Thirty mounts a year must carry cylindrical instruments, from 62 to 160 mm in diameter, on the flat steel plates of an ocean frame. One design should fit them all. Each instrument wears a rubber sleeve that adds 0.75 mm to its radius when clamped, and is held by a steel band 12.7 mm wide and 0.7 mm thick that passes behind the mount. Typical plates are 4 mm thick, with two M6 clearance holes 40 mm apart along the instrument's axis. The heaviest instrument weighs 17 kg on two mounts, and a rolling ship doubles that. Several instruments are aluminium and must not touch the steel plates.

Acetal insulates aluminium from steel and doesn't corrode, and at 30 a year it is milled from plate in two set-ups.

The block is 56 × 60 × 22 mm. An instrument rests on the two edges of a trough, 40 mm apart, so any diameter centres itself. The smallest one sinks 7.1 mm between the edges; the trough is 8 mm deep, so it never touches the floor. Its surface slopes 39° at the edges, and the 45° flanks fall away from it.

Two M6 threads go through the 14 mm floor, 40 mm apart. A 16 mm bolt from behind a 4 mm plate fills 12 mm of thread and stays clear of the instrument. Each mount carries 17 × 9.81 × 2 / 2 = 167 N if the two share the load evenly.

Across the back runs a channel 14 mm wide and 1.2 mm deep. The band slips through it even after the block is bolted down.

The model, in FreeCAD:

```python
"""Saddle."""

import FreeCAD as App
import Part
from FreeCAD import Vector

SADDLE_W, SADDLE_H, SADDLE_T, TROUGH_W, TROUGH_DEPTH, SADDLE_PITCH = 56, 60, 22, 40, 8, 40
BAND_WAY = 14
BAND_WAY_DEPTH = 1.2


def half_section(points):
    """The trough's cross-section, from (x, z) points."""
    corners = [Vector(x, -SADDLE_H / 2, z) for x, z in points]
    return Part.Face(Part.makePolygon(corners + corners[:1]))


def saddle_holes(x, y):
    return [(x, y - SADDLE_PITCH / 2), (x, y + SADDLE_PITCH / 2)]


floor = TROUGH_W / 2 - TROUGH_DEPTH
saddle = Part.makeBox(SADDLE_W, SADDLE_H, SADDLE_T, Vector(-SADDLE_W / 2, -SADDLE_H / 2, 0))
trough = half_section([
    (-TROUGH_W / 2, SADDLE_T),
    (-floor, SADDLE_T - TROUGH_DEPTH),
    (floor, SADDLE_T - TROUGH_DEPTH),
    (TROUGH_W / 2, SADDLE_T),
]).extrude(Vector(0, SADDLE_H, 0))
saddle = saddle.cut(trough)
saddle = saddle.cut(Part.makeBox(SADDLE_W, BAND_WAY, BAND_WAY_DEPTH, Vector(-SADDLE_W / 2, -BAND_WAY / 2, 0)))
for x, y in saddle_holes(0, 0):
    saddle = saddle.cut(Part.makeCylinder(3, SADDLE_T, Vector(x, y, 0)))

result = saddle.removeSplitter()
Part.show(result)
```
